A painted plywood wheel, 70 mm in diameter and 9 mm wide, slips on smooth indoor floors and needs a gripping surface round its rim. The wheel carries 3.2 N and its motor can push with 1.7 N at the rim, forwards and backwards; it also climbs floor edges 3 mm high. The rim is plain, with no groove or flange, and the robot measures distance by counting wheel turns, so the surface must not creep round the wheel or vary in thickness. Two are needed a year, without tooling.

To use the full push on the flat, the surface needs a friction of 1.7 / 3.2 = 0.53, and about 0.6 on a 3 mm edge, which natural rubber should give when clean. A moulded ring would need a tool, so I cut a strip from 1 mm sheet and glue it round the rim. The sheet's even thickness keeps the wheel round, and the glue stops it from creeping.

At 1 mm the strip wraps easily: its outer face stretches by only 0.5 / 35.5 = 1.4%. It is as wide as the rim, 9 mm. The ends meet in a butt seam with a gap of 0.6 mm, so they can't overlap and make a bump.

Before wrapping, 110 fine grooves are scored across the strip, about 2 mm apart and 0.3 mm deep. They give edges to bite on a step and leave 0.7 mm of rubber beneath.

The part in CadQuery (millimetres):

```python
"""Tread. A ribbed strip wrapped round the disc; the butt seam lies on +x."""

import cadquery as cq

wheel_d, wheel_w = 72, 9
tread_t = 1
tread_seam = 0.6
tread_grooves, groove_w, groove_depth = 110, 0.15, 0.3
disc_d = wheel_d - 2 * tread_t

tread = (
    cq.Workplane("XY")
    .circle(wheel_d / 2)
    .circle(disc_d / 2)
    .extrude(wheel_w)
    .pushPoints([(disc_d / 2, 0)])
    .rect(4 * tread_t, tread_seam)
    .cutBlind(wheel_w)
    .polarArray(wheel_d / 2, 180 / tread_grooves, 360, tread_grooves)
    .rect(2 * groove_depth, groove_w)
    .cutBlind(wheel_w)
)

result = tread
```
